A satellite antenna must stand well out to the right of an equipment housing on a research vehicle. Design its support.

Datum: the rearmost of three M4 threads in the flat roof. The others are 61 and 122 mm ahead of it. The housing's side is 16 mm outboard of the datum. From 138.7 mm ahead of the datum the housing slopes down at 50.5 degrees. Two more M4 threads lie in that slope, 4 mm outboard of the datum and 22 and 60 mm below the roof.

The antenna's axis is 215 mm outboard and 47 ahead, its seat 41 above the roof. It is 144 mm across, weighs 0.4 kg and is held from below by a 5/8-11 screw. Its cable plug, 14 mm thick, points down 46 mm inboard of the axis.

People will lean on it: allow 100 N at the antenna. Outdoors, 100 a year.

The antenna weighs little, so the leaning hand decides. 100 N at 195 mm from the fold beside the roof's edge is 19.5 N m. A flat 2 mm sheet, 153 mm wide there, would see 191 MPa, about the yield of 5052-H32.

So the sheet gets an apron folded down along its front edge. It slants steeply down, about 80 mm in height near the housing, and ends in a tab on the slope's two screws. The load runs down it into the housing. A shallower skirt stiffens the rear edge.

The top narrows from 153 to 106 mm as it rises. It ends in a level pad with a 16.4 mm hole for the antenna's screw. A slot 20 mm wide lets the cable plug through. Top and apron also have a narrow slot each.

All is one blank, laser cut, folded and powder coated.

CAD program (FreeCAD, mm):

```python
"""Right wing. X is forward, Y left, Z up; the brief's datum, at the roof's surface, lies at (104, -129, 598)."""

import math
import FreeCAD as App
import Part
from FreeCAD import Vector

X, Y, Z = Vector(1, 0, 0), Vector(0, 1, 0), Vector(0, 0, 1)
CLEAR = {3: 3.4, 4: 4.5, 5: 5.5, 6: 6.6, 8: 8.4}
KIT_T = 2
ROOF_Z = 598
KIT_FRONT, KIT_KNEE, KIT_SLOPE = 368, 446, 50.5
ROOF_FRONT = KIT_FRONT - (ROOF_Z - KIT_KNEE) / math.tan(math.radians(KIT_SLOPE))
SCREEN_PORT = 508
WING_ROOT, WING_TIP, WING_END, WING_SCREWS = (149, ROOF_Z + KIT_T), (312, 639), 364, [(x, 129) for x in (104, 165, 226)]
WING_FOLD, WING_TAB, WING_TAB_SCREWS = 146, 126, [(133, z) for z in (538, 576)]  # the apron is screwed to the slope
ANTENNA_AT = (151, 344)


def between(a, b, at):
    """The second number of the point on the line a to b whose first number is at."""
    return a[1] + (b[1] - a[1]) * (at - a[0]) / (b[0] - a[0])


# a plane is its origin and its unit normal
SLOPE_PLANE = (
    Vector(between((KIT_KNEE, KIT_FRONT), (ROOF_Z, ROOF_FRONT), SCREEN_PORT), 0, SCREEN_PORT),
    Vector(ROOF_Z - KIT_KNEE, 0, KIT_FRONT - ROOF_FRONT).normalize(),
)


def on(plane, y, z, *radius):
    """The corner at y and z on a slanted plane."""
    o, n = plane
    return (o.x - (n.y * (y - o.y) + n.z * (z - o.z)) / n.x, y, z, *radius)


def polygon(points):
    return Part.Face(Part.makePolygon([*points, points[0]]))


def outline(corners):
    """A flat face through corners (x, y, z); a fourth number rounds that corner."""
    points = [Vector(*c[:3]) for c in corners]
    turns = []
    for i, (c, p) in enumerate(zip(corners, points)):
        if len(c) == 3:
            turns.append((p, None, p))
            continue
        radius = c[3]
        u = (points[i - 1] - p).normalize()
        v = (points[(i + 1) % len(points)] - p).normalize()
        half = u.getAngle(v) / 2
        reach = radius / math.tan(half)
        middle = p + (u + v).normalize() * (radius / math.sin(half) - radius)
        turns.append((p + u * reach, middle, p + v * reach))
    edges = []
    for (start, middle, end), following in zip(turns, turns[1:] + turns[:1]):
        if middle is not None:
            edges.append(Part.Arc(start, middle, end).toShape())
        edges.append(Part.LineSegment(end, following[0]).toShape())
    return Part.Face(Part.Wire(edges))


def is_inside(face, point):
    return face.distToShape(Part.Vertex(point))[0] < 1e-3


def pierce(shape, d, points, way):
    """Holes through the sheet at these points."""
    return shape.cut([Part.makeCylinder(d / 2, 9, Vector(*p) - way * 4.5, way) for p in points])


def slot_through(shape, normal, a, b, width, reach):
    """A round-ended slot through a sheet, along the line a to b."""
    a, b = Vector(*a), Vector(*b)
    along = (b - a).normalize() * (width / 2)
    side = normal.cross(along)
    face = Part.Face(Part.Wire([
        Part.LineSegment(a - side, b - side).toShape(),
        Part.Arc(b - side, b + along, b + side).toShape(),
        Part.LineSegment(b + side, a + side).toShape(),
        Part.Arc(a + side, a - along, a - side).toShape(),
    ]))
    return shape.cut(face.translated(normal * -reach).extrude(normal * (2 * reach)))


def folded(t, radius, inward, base, *flanges):
    """Sheet metal. base is a panel's outline on one skin, and the metal lies toward inward of it.
    Each flange is (number of the panel that it hangs on, its outline on the same skin); its first two corners lie on the bend line.
    A third item (from, to, depth) is a slot that interrupts the bend."""
    skins, normals, cuts, bends = [outline(base)], [inward], [[]], []
    for parent, corners, *slot in flanges:
        a, b = Vector(*corners[0][:3]), Vector(*corners[1][:3])
        along, middle, skin = (b - a).normalize(), (a + b) * 0.5, outline(corners)
        ways = []
        for face in (skins[parent], skin):
            u = face.normalAt(0, 0).cross(along)
            ways.append(u if is_inside(face, middle + u * 2) else -u)
        back, out = ways
        angle = math.degrees((-back).getAngle(out))
        axis = (-back).cross(out).normalize()
        closing = out.dot(normals[parent]) > 0
        skin_r = radius + t if closing else radius
        setback = skin_r * math.tan(math.radians(angle / 2))
        skins.append(skin)
        normals.append(App.Rotation(axis, angle).multVec(normals[parent]))
        cuts.append([])
        marks = [a, *[a + along * s for each in slot for s in each[:2]], b]
        for run in zip(marks[::2], marks[1::2]):
            edge = [p + back * setback for p in run]
            section = polygon([*edge, *[p + normals[parent] * t for p in reversed(edge)]])
            centre = edge[0] + normals[parent] * (skin_r if closing else -skin_r)
            bends.append(section.revolve(centre, axis, angle))
        for panel, into in ((parent, back), (len(skins) - 1, out)):
            strips = [(a, b, setback), *[(marks[1], marks[2], each[2]) for each in slot]]
            for end, way in ((a, -along), (b, along)):
                goes_on = is_inside(skins[panel], end + way * (t + 8) + into * (setback / 2 + 0.3))
                if goes_on or slot:
                    strips.append((end, end + way * t, setback + t))  # a relief
                if not goes_on:
                    strips.append((end, end + way * (t + 16), setback))  # the corner trimmed
            cuts[panel] += [polygon([p - into * 0.5, q - into * 0.5, q + into * deep, p + into * deep]) for p, q, deep in strips]
    panels = []
    for skin, normal, strips in zip(skins, normals, cuts):
        for strip in strips:
            skin = max(skin.cut(strip).Faces, key=lambda f: f.Area)
        panels.append(skin.extrude(normal * t))
    return panels[0].multiFuse(panels[1:] + bends, 1e-4).removeSplitter()


def make_left_wing():
    (y0, z0), (y1, z1) = WING_ROOT, WING_TIP
    b, c, d = Vector(203, y1, z1), Vector(97, y1, z1), Vector(90, y0, z0)
    seat = (SLOPE_PLANE[0] + SLOPE_PLANE[1] * KIT_T, SLOPE_PLANE[1])
    low, high = (Vector(*on(seat, WING_FOLD, z)) for z in (525, z0 - 8))
    front = (high, (b - high).cross(low - high).normalize())
    a = Vector(*on(front, y0, z0))
    rear = (d, (c - d).cross(Z).normalize())
    top_normal = X.cross(c - d).normalize()

    def rise(y):
        return between(WING_ROOT, WING_TIP, y)

    root = [(d.x + 5, y0, z0), (a.x - 6, y0, z0), (a.x - 6, 118, z0, 4), (d.x + 5, 118, z0, 4)]
    pad = [(c.x + 5, y1, z1), (b.x - 5, y1, z1), (b.x - 7, WING_END, z1, 4), (c.x + 8, WING_END, z1, 4)]
    apron = [on(front, y, rise(y)) for y in (y0 + 4, y1 - 4)] + [
        on(front, y1, z1 - 5),
        on(front, WING_END, z1 - 3, 3),
        on(front, WING_END, z1 - 10, 3),
        on(front, 172, 525, 6),
        tuple(low),
        tuple(high),
        on(front, y0, z0 - 8),
    ]
    tab = [tuple(low), tuple(high), on(seat, WING_TAB, high.z, 3), on(seat, WING_TAB, low.z, 3)]
    skirt = [on(rear, y, rise(y)) for y in (y0 + 4, y1 - 4)] + [
        on(rear, y1, z1 - 6),
        on(rear, WING_END, z1 - 3, 2),
        on(rear, WING_END, z1 - 10, 3),
        on(rear, 262, 589, 10),
        on(rear, y0 + 4, 587, 4),
    ]
    wing = folded(
        KIT_T, KIT_T, -top_normal, [tuple(p) for p in (a, b, c, d)],
        (0, root), (0, pad), (0, apron, (14, 152, 5.2)), (0, skirt, (32, 146, 6.5)), (3, tab),
    )
    wing = pierce(wing, CLEAR[4], [on(SLOPE_PLANE, y, z) for y, z in WING_TAB_SCREWS], SLOPE_PLANE[1])
    wing = slot_through(wing, front[1], on(front, 166, 588), on(front, 296, 621), 4, 3)
    wing = slot_through(wing, top_normal, (216, 180, rise(180)), (188, 286, rise(286)), 4, 3)
    wing = slot_through(wing, top_normal, *[(ANTENNA_AT[0], y, rise(y)) for y in (284, 296)], 20, 3)
    wing = pierce(wing, CLEAR[4], [(*p, z0) for p in WING_SCREWS], Z)
    return pierce(wing, 16.4, [(*ANTENNA_AT, z1)], Z)  # 5/8-11 antenna mount


result = make_left_wing().mirror(Vector(0, 0, 0), Y)
Part.show(result)
```
